A head runs 600 mm along a beam behind a fixed cover. This part joins guide blocks, belt and head, reaching round the cover's edges. Datum: the blocks' mounting face, midway between rails; y is forward, z up, x from the part's middle to the right, as seen from the front.

- Blocks: M3, 3.5 deep, at x = ±10.5 and ±25.5, z = ±19 and ±39.
- Belt clamp: top at y = 6; forward of y = 0 it, belt and wheels fill z = ±14, and the wheels reach y = 5.25 with their axle's head; M3 at x = 6.5 and 15.5, z = 1.
- Cover: inner face at y = 12, 66 high inside; edges at z = ±42 reach back to y = 6.
- Beam edges: y = -1, beyond z = ±44.
- Head plate: y = 16; M4 at x = ±28, z = ±47.5; 5 mm dowels at (-16, -47.5) and (16, 47.5).
- Bumpers: z = ±24, y = 6.5, faces 673 apart.

The head weighs 92 N, taken at y = 114. The belt pulls 125 N. Make 200 yearly.

The shape follows the gap round the cover: an 11 mm body inside it, 5 mm wings that pass behind its edges, and 8 mm legs that come forward to the head. Each runs 1 mm or more clear of cover and beam. It is milled from 6061-T6 plate in one piece, so no joint lies between the guide's seat and the head's.

The head's moment is 92 N x 0.114 m = 10.5 N m. Over legs 95 mm apart it is 110 N a leg, which the short wings carry easily.

A channel 29 mm wide and 6 mm deep seats the belt clamp and passes over the belt's wheels, 0.75 mm clear of the axle's head. The inner block screws are sunk in the body. The outer rows and the clamp's screws are countersunk, which keeps their heads off the cover.

At 72 mm long, the carriage leaves 0.5 mm to each bumper at the ends of travel. The legs hold M4 threads 9 mm deep and two dowels on a diagonal.

The part in CadQuery (millimetres):

```python
"""X carriage. Its wings pass out through the slots above and below the cover; y runs backward from the face on the blocks, so the brief's forward y is negative here."""

import cadquery as cq

PITCH = {3: 0.5, 4: 0.7, 5: 0.8, 6: 1.0}
CORE = {3: 2.5, 4: 3.3, 5: 4.2, 6: 5.0}
CLEAR = {3: 3.4, 4: 4.5, 5: 5.5, 6: 6.6}
BORE = {3: (6.5, 3.5), 4: (8, 4.5), 5: (10, 5.5)}
X_SUNK = 4
SINK = 2.24  # a countersink's diameter over the screw's
DOWEL_L = 16
DOWEL_PRESS = 4.98
X_WEB_Y = 407
X_SEAT_Y = 402
X_RAIL_Z = 29
X_BLOCK_X = 18
X_CLAMP_X = 11
X_COVER_Y = 375
X_COVER_T = 2
X_CARRIAGE_L, X_LEG_Z, X_LEG_T, X_LEG_SCREW_X, X_LEG_DOWEL_X = 72, 47.5, 8, 28, 16
CLAMP_H = 24
CLAMP_SCREW = (4.5, 1)
RAIL_12 = dict(w=12, h=8, waist=10, pitch=25, hole=3.5, head=6, sink=4.5, top=13, gap=3, wide=27, body=27, long=34.7, steel=21.7, along=15, across=20, thread=3, deep=3.5)
HEAD_Y = 363
BACK_T = 10
LEFT, RIGHT = -1, 1
HANDS = (LEFT, RIGHT)


def both(value):
    return (-value, value)


def grid(us, vs):
    return [(u, v) for u in us for v in vs]


def mirrored(half, axis=0):
    """The corners of a symmetric outline, from those on one side."""
    return half + [tuple(-v if k == axis else v for k, v in enumerate(p)) for p in half[::-1]]


def block_holes(rail):
    return grid(both(rail["along"] / 2), both(rail["across"] / 2))


X_BLOCK_HOLES = [(x + u, z + v) for x in both(X_BLOCK_X) for z in both(X_RAIL_Z) for u, v in block_holes(RAIL_12)]
CLAMP_HOLES = grid(both(CLAMP_SCREW[0]), [CLAMP_SCREW[1]])
X_LEG_HOLES = grid(both(X_LEG_SCREW_X), both(X_LEG_Z))
X_LEG_DOWELS = [(side * X_LEG_DOWEL_X, side * X_LEG_Z) for side in HANDS]
X_CARRIAGE_Y = X_SEAT_Y - RAIL_12["top"]
X_CARRIAGE_T = X_CARRIAGE_Y - X_COVER_Y - X_COVER_T - 1
WING_T, CLAMP_SEAT = 5, X_WEB_Y - CLAMP_H - X_CARRIAGE_Y

leg = HEAD_Y + BACK_T - X_CARRIAGE_Y
inner, outer, body = X_LEG_Z - X_LEG_T / 2, X_LEG_Z + X_LEG_T / 2, 32

section = mirrored([(CLAMP_SEAT, 14.5), (0, 14.5), (0, outer), (leg, outer), (leg, inner), (-WING_T, inner), (-WING_T, body), (-X_CARRIAGE_T, body)], axis=1)
carriage = cq.Workplane("YZ").polyline(section).close().extrude(X_CARRIAGE_L / 2, both=True)

body_face = cq.Workplane("XZ", origin=(0, -X_CARRIAGE_T, 0))
wing_face = cq.Workplane("XZ", origin=(0, -WING_T, 0))
leg_face = cq.Workplane("XZ", origin=(0, leg, 0))

# the outer rows are sunk in the wings
carriage = (
    carriage.copyWorkplane(body_face)
    .pushPoints([(x, z) for x, z in X_BLOCK_HOLES if abs(z) < body])
    .cboreHole(CLEAR[3], BORE[3][0], X_SUNK)
    .copyWorkplane(wing_face)
    .pushPoints([(x, z) for x, z in X_BLOCK_HOLES if abs(z) > body])
    .cskHole(CLEAR[3], 3 * SINK, 90)
)

# clamp
carriage = (
    carriage.copyWorkplane(body_face)
    .pushPoints([(X_CLAMP_X + u, v) for u, v in CLAMP_HOLES])
    .cskHole(CLEAR[3], 3 * SINK, 90)
)

# blind threads, with their core holes three pitches deeper
carriage = (
    carriage.copyWorkplane(leg_face)
    .pushPoints(X_LEG_HOLES)
    .hole(CORE[4], 9 + 3 * PITCH[4])
    .copyWorkplane(leg_face)
    .pushPoints(X_LEG_HOLES)
    .hole(4, 9)
)

# blind holes that grip half of a dowel
carriage = (
    carriage.copyWorkplane(leg_face)
    .pushPoints(X_LEG_DOWELS)
    .hole(DOWEL_PRESS, DOWEL_L / 2 + 1)
)

result = carriage
```
